- This piece carries a joint actuator's torque from its hollow output shaft to the arm.
- Datum: the shaft's front face.
- Ahead of it, from 0 to 9 mm, sits the arm's slit clamping hub: involute bore, module 0.4, 18 teeth, 20 degrees.
- Behind it the shaft has a 9 mm bore, 27.3 mm long. A hardened pin, oversize at 3.01 m6, crosses shaft and bore 15.5 mm behind the datum, with its 3 H7 hole sized through both parts.
- Peak torque is 8.3 N m; a jolt can reach 24 N m.
- A 300 N side load acts at the middle of the hub, and a 300 N pull along the axis.
- No play is allowed between this piece and the shaft.
- Vacuum, -40 to 80 °C.
- Quantity: 20 a year.

Small teeth with a jolt of 24 N m call for hardened steel, so the piece is stainless 420: turned, cross-drilled and hobbed soft, then hardened and ground on the shank.

The teeth are 8 mm across the tips. Behind them a 6 mm neck with 1.5 mm root radii gives the hob room to run out. The neck is weakest: peak torque gives 16 × 8300 / (π × 6³) = 196 MPa in shear, and the side load, 12 mm away, adds 170 MPa of bending: 380 MPa combined. The jolt gives 566 MPa in shear, so the steel must stay hard: tempered at 200 °C to about 50 HRC, 420 yields near 1400 MPa, or 800 in shear, and the neck holds.

An 8.98 mm shank reaches 21 mm into the shaft, 5.5 mm past the pin's centre. The bond beds it and the pin carries torque: 24000 / 9 / 7.07 = 377 MPa of shear in the jolt. Its hole is ground last to 3 H7, in line with the shaft's, so hardening distortion cannot leave play: the 3.01 m6 pin is 0.002 to 0.018 mm tight in both.

The part in build123d (millimetres):

```python
"""Output spline. The bond beds it in the shaft; the hardened cross pin, tight in both, carries the torque without backlash.
z runs rearward from the front end of the teeth; the datum, the shaft's front face, lies at z = 9."""

from math import acos, cos, degrees, hypot, pi, radians, sin, tan
from build123d import *

FIT = 0.02  # play of the shank in the shaft's bore, taken off the shank
SPLINE_MODULE, SPLINE_TEETH, SPLINE_L, SPLINE_BACKLASH = 0.4, 18, 9, 0.01  # 20 degree involute, for a slit clamping hub of the host
SHANK_D = 9
SHANK_L = 21
CROSS_PIN_D = 3
CROSS_PIN_Z = 15.5
NECK_D, NECK_R, NECK_ENDS = 6, 1.5, (SPLINE_L + 1.5, SPLINE_L + 7.5)  # room for the hob to run out
SPLINE_D = SPLINE_MODULE * (SPLINE_TEETH + 2)
SPLINE_OUTSIDE = [(SPLINE_D, 0, 0.6), (SPLINE_D, NECK_ENDS[1]), (SHANK_D - FIT, NECK_ENDS[1]), (SHANK_D - FIT, SPLINE_L + SHANK_L, 0.5)]


def polar(radius, angle):
    return radius * cos(radians(angle)), radius * sin(radians(angle))


def broken(corners):
    """The (diameter, z) points of a closed profile, with its chamfers put in."""
    points = []
    for before, here, after in zip(corners[-1:] + corners[:-1], corners, corners[1:] + corners[:1]):
        if len(here) == 2:
            points.append(here)
            continue
        for other in (before, after):
            share = here[2] / hypot((other[0] - here[0]) / 2, other[1] - here[1])
            points.append((here[0] + (other[0] - here[0]) * share, here[1] + (other[1] - here[1]) * share))
    return points


def half_section(outside, inside=None):
    """The sketch to revolve about z; without an inside the piece is solid."""
    inside = inside or [(0, outside[0][1]), (0, outside[-1][1])]
    with BuildSketch(Plane.XZ) as sketch:
        Polygon(*[(d / 2, z) for d, z in broken(outside + inside[::-1])][::-1], align=None)
    return sketch.sketch


def drilled(d, depth):
    """A hole from each active location; a negative depth runs toward -z."""
    Cylinder(d / 2, abs(depth), align=(Align.CENTER, Align.CENTER, Align.MIN if depth > 0 else Align.MAX), mode=Mode.SUBTRACT)


def radial(angle, height, z):
    """A plane that faces outward at that angle: x runs rearward along the axis, y across."""
    return Plane((*polar(height, angle), z), x_dir=(0, 0, 1), z_dir=(*polar(1, angle), 0))


def tooth_gap():
    """One space between two involute teeth, centred on +x."""
    pitch_r = SPLINE_MODULE * SPLINE_TEETH / 2
    base_r, root_r, tip_r = pitch_r * cos(radians(20)), pitch_r - 1.25 * SPLINE_MODULE, SPLINE_D / 2 + 0.1

    def flank(r, side):
        roll = acos(min(base_r / r, 1))
        half = (pi * SPLINE_MODULE / 2 + SPLINE_BACKLASH) / (2 * pitch_r) + tan(roll) - roll - tan(radians(20)) + radians(20)
        return polar(r, side * degrees(half))

    with BuildSketch() as sketch:
        with BuildLine():
            for side in (1, -1):
                Line(flank(root_r, side), flank(base_r, side))
                ThreePointArc(flank(base_r, side), flank((base_r + tip_r) / 2, side), flank(tip_r, side))
            Line(flank(root_r, 1), flank(root_r, -1))
            Line(flank(tip_r, 1), flank(tip_r, -1))
        make_face()
    return sketch.sketch


with BuildPart() as part:
    revolve(half_section(SPLINE_OUTSIDE), Axis.Z)
    with BuildSketch(Plane.XZ):
        with Locations((NECK_D / 2 + NECK_R, sum(NECK_ENDS) / 2)):
            SlotCenterToCenter(NECK_ENDS[1] - NECK_ENDS[0], 2 * NECK_R, rotation=90)
    revolve(axis=Axis.Z, mode=Mode.SUBTRACT)
    with BuildSketch():
        with PolarLocations(0, SPLINE_TEETH, start_angle=180 / SPLINE_TEETH):
            add(tooth_gap())
    extrude(amount=NECK_ENDS[0], mode=Mode.SUBTRACT)
    with Locations(radial(90, SHANK_D, SPLINE_L + CROSS_PIN_Z)):
        drilled(CROSS_PIN_D, -2 * SHANK_D)

result = part.part
```
